- Guides a racquet string into a gripper. The string goes once round it, so two strands lie side by side at the top.
- Axle: a fixed steel shoulder, 10 mm in diameter and 30 mm long, between a steel plate and a 16 mm screw head.
- Datum: the plate's face and the axle's axis. The string's middle runs 16 mm from the plate and 12 mm above the axis.
- Strings: 0.7 to 1.4 mm, at up to 400 N. They must not be scuffed, and the roller must turn freely without oil.
- The gripper's end is about 50 mm from the axis.
- Make 1,000 a year.

Acetal runs dry on steel and is kind to string, so the roller needs no bush. I turn it from black rod; sections this thick would sink if moulded.

The string's height sets the waist at about 23 mm diameter. There a 1.3 mm string at 400 N presses with 400 / (11.6 x 1.3) = 27 MPa, which acetal stands.

The groove is a wide V with a 7 mm radius at its root. The two strands settle beside each other at the bottom, on the string's line, and the V brings them back if they are laid in off centre. Rims of 42 mm diameter stand more than 9 mm above the waist, so a slack loop stays on. Their edges are rounded by 1 mm.

The bore is 10.1 mm, and the length of 29.6 mm leaves 0.4 mm of end play on the axle.

The model, in CadQuery:

```python
"""Roller. Its axis is z; the end at z = 0 faces the plate, 0.2 mm from it with the end play shared equally."""

import cadquery as cq

GRIPPER_W = 32
ROLLER_D = 42
ROLLER_WAIST = 23
ROLLER_L = 29.6

rim, middle = ROLLER_D / 2, GRIPPER_W / 2 - 0.2
roller = (
    cq.Workplane("XZ")
    .polyline(
        [
            (0, 0),
            (rim, 0),
            (rim, 3.5),
            (ROLLER_WAIST / 2 - 3, middle),
            (rim, ROLLER_L - 2.2),
            (rim, ROLLER_L),
            (0, ROLLER_L),
        ]
    )
    .close()
    .revolve(360, (0, 0, 0), (0, 1, 0))
    .edges(cq.selectors.RadiusNthSelector(0))
    .fillet(7)
    .edges(cq.selectors.RadiusNthSelector(-1))
    .fillet(1)
    .faces(">Z")
    .workplane(origin=(0, 0, ROLLER_L))
    .hole(2 * 5.05)
)

result = roller
```
